Design a tyre for the drive wheels of a light maze robot running on a smooth, painted, often dusty floor. Yearly need: 2,000.

It goes on a rigid rim, dimensions from the wheel's mid-plane: 27 mm diameter, 7 mm wide overall, with a central bead 2 mm wide rising to 28.4 mm. It must go on by hand, without glue, and stay on in turns.

The outside diameter before fitting is to be 32 mm, which sets the robot's height and speed. Each wheel carries about 0.7 N and pushes with 0.2 N in normal acceleration.

The robot works out its heading from the distance between the two contact points, so the contact must stay close to the mid-plane even if the wheel leans a little.

Grip and stretch point to a soft rubber. I use silicone, compression moulded from a ring. It is elastic enough to be stripped off the steel that forms its inner groove.

The inside copies the rim but is 0.6 mm smaller in diameter, 26.4 mm at the seat. That is 2.3% of stretch in use. Passing over the 28.4 mm bead takes 7.6%, easy by hand. The bead then sits in the groove and stops the tyre from walking sideways.

The tread is part of a sphere of 15.65 mm radius, so it falls away by 0.35 mm towards each edge and touches the floor near the mid-plane. A flat tread could shift its contact anywhere across its width.

Across the tread run 72 ribs, 0.35 mm high, which bring the diameter to 32 mm. At 6.6 mm wide, the tyre stays 0.2 mm inside the rim on each side.

CAD program (FreeCAD, mm):

```python
"""Tyre. A crowned tread with ribs across it."""

import math
import FreeCAD as App
import Part
from FreeCAD import Vector

WHEEL_D, WHEEL_W = 32, 7
DRAFT = 1
TYRE_W = 6.6
RIM_D, BEAD_D, BEAD_W = 27, 28.4, 2
TYRE_STRETCH = 0.6
RIBS, RIB_R, RIB_H = 72, 0.6, 0.35


def rim_section(less=0):
    """Half a section through the rim, with the bead that keeps the tyre on."""
    lean = math.tan(math.radians(DRAFT))
    rim, bead = (RIM_D - less) / 2, (BEAD_D - less) / 2
    half = [(0, WHEEL_W / 2), (rim - lean * (WHEEL_W - BEAD_W) / 2, WHEEL_W / 2), (rim, BEAD_W / 2), (bead - lean * BEAD_W / 2, BEAD_W / 2 - 0.3)]
    points = [Vector(r, 0, z) for r, z in half]
    points.append(Vector(bead, 0, 0))
    points += [Vector(r, 0, -z) for r, z in reversed(half)]
    return Part.Face(Part.makePolygon(points + points[:1]))


# As it leaves the mould. On the rim it is 0.5 larger across, which lifts the robot by 0.25
span = math.degrees(math.asin(TYRE_W / WHEEL_D)) + 3

# Half a round is enough for a rib, its flat side lies inside the tread
rib_x = WHEEL_D / 2 - RIB_R
start, end = Vector(rib_x, RIB_R, 0), Vector(rib_x, -RIB_R, 0)
rib_section = Part.Face(Part.Wire([
    Part.Arc(start, Vector(WHEEL_D / 2, 0, 0), end).toShape(),
    Part.LineSegment(end, start).toShape(),
]))
rib_section = rib_section.rotated(Vector(0, 0, 0), Vector(0, 1, 0), -span)
rib = rib_section.revolve(Vector(0, 0, 0), Vector(0, 1, 0), 2 * span)
ribs = [rib.rotated(Vector(0, 0, 0), Vector(0, 0, 1), i * 360 / RIBS) for i in range(RIBS)]

tyre = Part.makeSphere(WHEEL_D / 2 - RIB_H).multiFuse(ribs)
tyre = tyre.common(Part.makeBox(2 * WHEEL_D, 2 * WHEEL_D, TYRE_W, Vector(-WHEEL_D, -WHEEL_D, -TYRE_W / 2)))
tyre = tyre.cut(rim_section(TYRE_STRETCH).revolve(Vector(0, 0, 0), Vector(0, 0, 1), 360))

result = tyre.removeSplitter()
Part.show(result)
```
